We need a contact that joins one insulated wire to a circuit board when a punch-down tool drives the wire in from above. Copper is 0.40 to 0.64 mm thick.

Heights are from the board's top face, on the terminal's centre line:
- Board: 1.0 mm thick, plated hole 1.0 mm, 0.8 mm free below. The joint is soldered.
- Plastic block: a pocket from below, 3.35 mm wide at the board and 3.25 mm at height 4.95, narrowing to 2.5 mm at 7.05. It is 0.42 mm thick at its tightest. The terminal must stay in it by itself until soldered.
- Above 7.05, a groove 2.5 mm wide and 0.5 mm thick at that height, widening evenly to 2.6 mm and 0.6 mm at the post's top at 12.05.
- The insulated wire stops on a floor at 7.05.

The tool's blow is 100 N downward, and pulling a wire out lifts the terminal. It carries 1.5 A indoors, through 200 wire changes. Quantity: 16,000,000 a year.

At 16,000,000 a year this is a flat blank from a progressive die: phosphor bronze strip 0.4 thick, tinned for the solder and the copper.

- **Slot:** 0.32 wide, so the thinnest wire still spreads it by 0.08. The slot's width is 0.8 of the strip's thickness, which a punch can stand. A V at the tips leads the wire in and cuts its insulation.
- **Tines:** 3.2 across at the root, tapering to 2.35 at height 7 and 2.2 at the tips. The taper leaves about 0.1 a side to the groove at the wire and 0.18 at the tips. The groove then backs the tines when a 0.64 wire spreads them by 0.16 each.
- **Barbs:** 3.5 across, they bite about 0.09 a side into the pocket and hold the terminal until it is soldered.
- **Shoulders:** either side of the 0.7 tail they rest on the board and take the blow, 100 N over 0.76 mm². The solder takes the lift.
- **Tail:** pointed, to find its hole, and 0.5 long below the board.

The model, in FreeCAD:

```python
"""Terminal. It lies flat: heights run along +Y from the board's top face at y = 0, and the strip's thickness is centred on z = 0."""

import FreeCAD as App
import Part
from FreeCAD import Vector

BOARD_T = 1
TAIL_OUT = 0.5
FORK_T, FORK_H, FORK_SLOT, FORK_ROOT, FORK_R = 0.4, 10.15, 0.32, 4, 0.15  # the tines pinch 26 AWG with 12 N, 22 AWG with 35 N
FORK_W, TAPER_Z = (3.2, 2.35, 2.2), (4.7, 7)  # wide at the root, under the wire and at the tips, where the block's groove backs them
MOUTH_W, MOUTH_H, TAIL_W, TAIL_POINT = 1.3, 1, 0.7, 0.4
WING_W, WING_Z = 3.5, (1.6, 3)


def fork_outline():
    """The terminal before its slot is cut: pointed tail, shoulders, barbs, tapered tines and the V that cuts the insulation."""
    root, waist, tip = (w / 2 for w in FORK_W)
    side = [(TAIL_POINT / 2, -BOARD_T - TAIL_OUT), (TAIL_W / 2, -BOARD_T), (TAIL_W / 2, 0), (root, 0), (root, WING_Z[0] - 2 * FORK_R),
            (WING_W / 2, WING_Z[0]), (root, WING_Z[1]), (root, TAPER_Z[0]), (waist, TAPER_Z[1]), (tip, FORK_H), (MOUTH_W / 2, FORK_H)]
    return [*side, (0, FORK_H - MOUTH_H), *[(-x, y) for x, y in reversed(side)]]


points = [Vector(x, y, -FORK_T / 2) for x, y in fork_outline()]
blank = Part.Face(Part.makePolygon(points + points[:1])).extrude(Vector(0, 0, FORK_T))
blank = blank.makeFillet(FORK_R, [e for e in blank.Edges if e.BoundBox.ZLength > FORK_T / 2])

slot = Part.makeBox(FORK_SLOT, FORK_H - FORK_ROOT, 2 * FORK_T, Vector(-FORK_SLOT / 2, FORK_ROOT, -FORK_T))
slot = slot.fuse(Part.makeCylinder(FORK_SLOT / 2, 2 * FORK_T, Vector(0, FORK_ROOT, -FORK_T)))
terminal = blank.cut(slot)

result = terminal
Part.show(result)
```
